Low down between the sides of a bench stand lies a U-shaped frame that keeps the two sides parallel and leaves the knees free. This part is one of its two arms.

All lengths run rearward from the front of the U. The crossbar there is a 30 mm square steel tube, 1.5 mm thick, 800 mm long over its ends and flush with the outer faces of the arms. At 400 mm an upright of the stand blocks the way; the arm may touch it. The arm's outer face lies against the stand's bottom rail, a 30 mm square tube at the same height. The rail has M8 threads at 100 and 300 mm, at mid-height.

The customer fits the U with a hex key from between the arms, using M8 x 20 screws with 16 mm washers. Shoes pass here, so screw heads may not protrude. A sideways force of 100 N can act on the rail's front wheel, which may touch the floor 222 mm ahead of the U. Floors are mopped wet. Quantity: 2,000 a year, left and right.

I make the arm from the crossbar's own stock, 30 x 1.5 mm square steel tube, so that the two can be welded flush. The front end is sawn at 45 degrees to close the corner. The rear end is square, at 400 mm, where the stand's upright covers it. Powder coat protects the steel from wet floors.

Each screw passes through a 22 mm hole in the inner face and bears on the outer wall round a 9 mm hole. Its head stays inside the tube, away from shoes, and a snap-in plug covers the opening. All holes are at mid-height, so the arm turned upside down serves the other side.

The section at the screws is the weakest, with a modulus of about 760 mm³ against sideways bending. The force at the wheel acts 222 + 100 = 322 mm ahead of the first screw, so the stress is at most 100 x 322 / 760 = 42 MPa, well below the 235 MPa yield.

The part in build123d (millimetres):

```python
"""Foot arm."""

from math import radians, tan
from build123d import *

TUBE, WALL, TUBE_R = 30, 1.5, 1.5  # square tube
HALF = TUBE / 2
CLEAR = {3: 3.4, 4: 4.5, 5: 5.5, 6: 6.6, 8: 9}  # holes by screw size
RIVET_NUT = {5: 7.2, 8: 11.2, 10: 13.2}  # 0.2 over the nominal hole, for the powder coat; the nut swells to fill it
RIVET_NUT_HEAD = 0.8
PLUG_HOLE = 22
FOOT_D = 400
BOLT_END = 100
FOOT_BOLTS = (BOLT_END, FOOT_D - BOLT_END)
INSIDE = (0, 1, 0)
OUTSIDE = (0, -1, 0)


def bolt_holes(places):
    """The bolt goes in through the large hole and bears on the far wall."""
    return [hole for x in places for hole in ((x, INSIDE, PLUG_HOLE), (x, OUTSIDE, CLEAR[8]))]


start = HALF
end = FOOT_D
mitres = (45, 0)
drilled = bolt_holes(FOOT_BOLTS)
nuts = ()

with BuildPart() as piece:
    with BuildSketch(Plane.YZ.offset(start - TUBE)):
        RectangleRounded(TUBE, TUBE, TUBE_R)
        Rectangle(TUBE - 2 * WALL, TUBE - 2 * WALL, mode=Mode.SUBTRACT)
    extrude(amount=end - start + 2 * TUBE)
    split(bisect_by=Plane((start, 0, 0), z_dir=(1, -tan(radians(mitres[0])), 0)))
    split(bisect_by=Plane((end, 0, 0), z_dir=(-1, tan(radians(mitres[1])), 0)))
    for x, face, d in drilled:
        with Locations(Plane(Vector(x, 0, 0) + Vector(face) * HALF, z_dir=face)):
            Hole(d / 2, 2 * WALL)
    for x, y, face, thread in nuts:
        with Locations(Plane(Vector(x, y, 0) + Vector(face) * HALF, z_dir=face)):
            CounterSinkHole(RIVET_NUT[thread] / 2, RIVET_NUT[thread] / 2 + RIVET_NUT_HEAD, 2 * WALL, 90)

result = piece.part
```
